Air at up to 7 bar pushes this part round a closed chamber, 26.5 mm across and 20.5 long, and its two ends carry the motion out. It makes 1.0 N m and bears 25 N across the front tip and 20 N along the axis. From the chamber's middle, along the axis in mm: tips at +33.25 and -25.75; ball bearings with 6 bores and 7 inner rings, inner faces at ±13.15; O-rings on 7.5 lands between ±10.75 and ±12.65; steel back-up rings, 0.5 thick with 7.8 bores, between O-rings and bearings. Both ends are 6 g7, with set-screw flats 0.5 deep on the vane's side, 10 long in front and 7 behind. A fixed stopper ends the 270-degree swing both ways: it meets the rubber on the vane over a length of 13, centred 9 from the axis. Its seal rubs on the hub, which must be 9 across. Rubber will be bonded over the vane and needs 1.7 to the chamber's walls; its collars cover the hub's ends. Make it for greased, dry-air service, 5,000 a year.

One piece avoids a joint at the blade's root, where the air's load is greatest. The blade reaches 11.55 mm from the axis while the shaft is 6 mm thick, so turning it from bar would waste about nine tenths of the metal. I forge the blank in 304 stainless, then turn, mill and grind it.

The blade is 2 mm thick with 4 mm root fillets. Where they end, the air bends it with about 17 N mm per mm of length; divided by 2² / 6, that is 26 MPa. The stopper pushes back 2.1 mm further out, against the air. A blow of about 800 N there, over 13 mm of length, would bring the blade to the steel's yield of about 205 MPa. The front end, which carries the load's blow, yields sooner: at its flat it is about as strong as a 5.5 mm round, which bears a twist of 0.58 × 205 × π × 5.5³ / 16, or 3.9 N m. That is about 430 N at the stopper, 9 mm from the axis, so a load that strikes harder needs a stop of its own outside.

Each 7.5 mm land ends in a lead-in for the O-ring and a shoulder 6.9 mm across, which touches the bearing's inner ring but not its shield. Shoulders stand 0.06 mm off each bearing, so length errors cannot preload them.

The hub is polished because rubber slides on it. Centre holes in both tips serve turning and grinding.

The model, in CadQuery:

```python
"""Vane shaft."""

import math
import cadquery as cq

BODY_D = 42
BODY_L = 29
EDGE_BREAK = 0.2
LEAD_IN = 0.3
BORE_D = 26.5
CHAMBER_L = 20.5
FRONT_WALL = 3
LEAD_IN_L = 0.5  # length of a lead-in that rubber passes
ORING_BORE = 7.5
GLAND_L = 1.9  # from the collar to the back-up ring, 72 % full
BACKUP_T = 0.5
SHAFT_D = 6
SHAFT_PLAY = 0.01  # 6 g7
FRONT_TIP = 20
REAR_TIP = 10
TIP_CHAMFER = 0.5
CENTRE_D, CENTRE_ANGLE = 1.5, 60
FLAT_DEPTH = 0.5
FRONT_FLAT_L = 10
REAR_FLAT_L = 7
END_FLOAT = 0.06  # at each bearing, so that the stack of lengths never preloads them
HUB_D = 9  # polished to Ra 0.2 for the stopper's seal
HUB_GAP = 0.8  # each end stands back from the end wall; its broken edge lies under the collar's rubber
BLADE_T = 2
BLADE_GAP = 1.7  # blade to the chamber's walls, filled by rubber
BLADE_FILLET, BLADE_END_FILLET = 4, 0.4
BODY_R = BODY_D / 2
BORE_R = BORE_D / 2
HUB_R = HUB_D / 2
WALL_Z = CHAMBER_L / 2
FRONT_Z = WALL_Z + FRONT_WALL
REAR_Z = FRONT_Z - BODY_L
HUB_Z = WALL_Z - HUB_GAP
COLLAR_Z = WALL_Z + LEAD_IN_L
BACKUP_Z = COLLAR_Z + GLAND_L
BEARING_Z = BACKUP_Z + BACKUP_T
SHOULDER_Z = BEARING_Z - END_FLOAT
FRONT_TIP_Z, REAR_TIP_Z = FRONT_Z + FRONT_TIP, REAR_Z - REAR_TIP
JOURNAL_R, LAND_R = (SHAFT_D - SHAFT_PLAY) / 2, ORING_BORE / 2
FLAT_X = SHAFT_D / 2 - FLAT_DEPTH
BLADE_R, BLADE_Z = BORE_R - BLADE_GAP, WALL_Z - BLADE_GAP
CENTRE_DEPTH = CENTRE_D / 2 / math.tan(math.radians(CENTRE_ANGLE / 2))


def half_section(points, side=1):
    """A closed outline of (radius, z) points; side -1 turns it toward the rear."""
    return cq.Workplane("XZ").polyline([(r, side * z) for r, z in points]).close()


def shaft_end_profile(tip):
    """One end of the shaft from the blade outward: hub, land for collar and O-ring, bearing shoulder, journal, tip, centre hole."""
    return [(BLADE_R, BLADE_Z), (HUB_R, BLADE_Z), (HUB_R, HUB_Z - EDGE_BREAK), (HUB_R - EDGE_BREAK, HUB_Z),
            (LAND_R, HUB_Z), (LAND_R, SHOULDER_Z - LEAD_IN_L), (LAND_R - LEAD_IN, SHOULDER_Z),
            (JOURNAL_R, SHOULDER_Z), (JOURNAL_R, tip - TIP_CHAMFER), (JOURNAL_R - TIP_CHAMFER, tip), (CENTRE_D / 2, tip), (0, tip - CENTRE_DEPTH)]


rear = [(r, -z) for r, z in reversed(shaft_end_profile(-REAR_TIP_Z))]
shaft = (
    half_section(rear + shaft_end_profile(FRONT_TIP_Z))
    .revolve(360, (0, 0, 0), (0, 1, 0))
    .edges("%CIRCLE")
    .filter(lambda e: math.isclose(e.radius(), HUB_R) and abs(e.Center().z) < BLADE_Z + BLADE_END_FILLET)
    .fillet(BLADE_END_FILLET)
)

# Of the disc in the middle, only hub and blade are left
chamber = cq.Workplane("XY", origin=(0, 0, -WALL_Z))
blade = (
    chamber.circle(HUB_R).extrude(CHAMBER_L)
    .union(chamber.rect(BORE_R, BLADE_T, centered=(False, True)).extrude(CHAMBER_L))
    .edges("|Z").edges("<X").fillet(BLADE_FILLET)
)
shaft = shaft.cut(chamber.circle(BODY_R).extrude(CHAMBER_L).cut(blade))

# Flats for the load's set screw, on the vane's side; each ends in a ramp
for tip, length, side in ((FRONT_TIP_Z, FRONT_FLAT_L, 1), (-REAR_TIP_Z, REAR_FLAT_L, -1)):
    flat = [(FLAT_X, tip), (FLAT_X, tip - length), (FLAT_X + 2 * FLAT_DEPTH, tip - length - 2 * FLAT_DEPTH), (FLAT_X + 2 * FLAT_DEPTH, tip)]
    shaft = shaft.cut(half_section(flat, side).extrude(SHAFT_D, both=True))

result = shaft
```
